- Holds a free-running roller against the back of a motor belt, and lets a technician set the belt's tension with one key.
- Mounting: a 3 mm upright plate with a vertical slot, 8.4 wide and 22.4 long overall. An M5 screw with a Ø15 washer comes from the outer side.
- Roller, inside the plate: bore 14.2, length 16.6. It must not wander off inward.
- The belt pushes the roller up along the slot with up to 200 N, about 8.5 mm from the plate.
- The post must not turn while the screw is tightened.
- At least 4 mm of adjustment.
- Quantity: 120 a year. Indoors, dry running.

One key means that the post itself must resist turning. Two milled flats leave an 8 mm tongue that slides in the 8.4 mm slot. It has about 2.5 mm of travel each way. The tongue is 2.5 mm long, shorter than the 3 mm plate, so the washer clamps the plate and not the tongue.

The rest is turned from 6061 in one piece. A Ø13.95 journal, 17 mm long, gives the roller 0.4 mm of end play. A Ø18 × 1 mm head keeps it on. Anodising gives the dry roller a wear-resistant surface.

The belt pushes along the slot, so only friction holds the setting. At a coefficient of 0.15 one clamped face needs 200 / 0.15 = 1.3 kN, which an M5 screw supplies. Its thread is 10 mm deep.

The model, in FreeCAD:

```python
"""Jockey post. Its axis is z: z = 0 is the plate's inner face, +z points to the outer side, and the vertical slot runs along y."""

import FreeCAD as App
import Part
from FreeCAD import Vector

PLATE = 3
SHAFT_FIT = 0.05
LEAD_IN = 0.5
PITCH = {3: 0.5, 4: 0.7, 5: 0.8, 6: 1}  # ISO 261
TURRET_IN = 108
TURRET_OUT = TURRET_IN + PLATE
JOCKEY_POST_D = 14
JOCKEY_HEAD = 18
JOCKEY_TONGUE = 8
JOCKEY_THREAD = 10
FIRST_W = 11
PULLEY_START = 2
PULLEY_HUB = 6
FIRST_FROM_MOTOR = PULLEY_START + PULLEY_HUB + 1 + FIRST_W / 2
FIRST_Z = TURRET_OUT - FIRST_FROM_MOTOR
SEAT_Z = FIRST_Z - FIRST_W / 2


def blind_thread(size, depth):
    """A tapped hole down from z = 0, with the tap drill's run-out and point."""
    core, floor = (size - PITCH[size]) / 2, depth + 3 * PITCH[size]
    thread = Part.makeCylinder(size / 2, depth, Vector(0, 0, -depth))
    run_out = Part.makeCylinder(core, floor - depth, Vector(0, 0, -floor))
    point = Part.makeCone(0, core, 0.6 * core, Vector(0, 0, -floor - 0.6 * core))
    return thread.multiFuse([run_out, point]).removeSplitter()


JOCKEY_L, JOCKEY_TONGUE_L = TURRET_IN - SEAT_Z, PLATE - 0.5


def jockey_post_blank():
    journal = (JOCKEY_POST_D - SHAFT_FIT) / 2
    head = Part.makeCylinder(JOCKEY_HEAD / 2, 1, Vector(0, 0, -JOCKEY_L - 1))
    shaft = Part.makeCylinder(journal, JOCKEY_L + JOCKEY_TONGUE_L - LEAD_IN, Vector(0, 0, -JOCKEY_L))
    lead_in = Part.makeCone(journal, journal - LEAD_IN, LEAD_IN, Vector(0, 0, JOCKEY_TONGUE_L - LEAD_IN))
    return head.multiFuse([shaft, lead_in]).removeSplitter()


post = jockey_post_blank()
for x in (-JOCKEY_TONGUE / 2 - JOCKEY_POST_D, JOCKEY_TONGUE / 2):
    post = post.cut(Part.makeBox(JOCKEY_POST_D, JOCKEY_POST_D, JOCKEY_TONGUE_L, Vector(x, -JOCKEY_POST_D / 2, 0)))
post = post.cut(blind_thread(5, JOCKEY_THREAD).translated(Vector(0, 0, JOCKEY_TONGUE_L)))

result = post.removeSplitter()
Part.show(result)
```
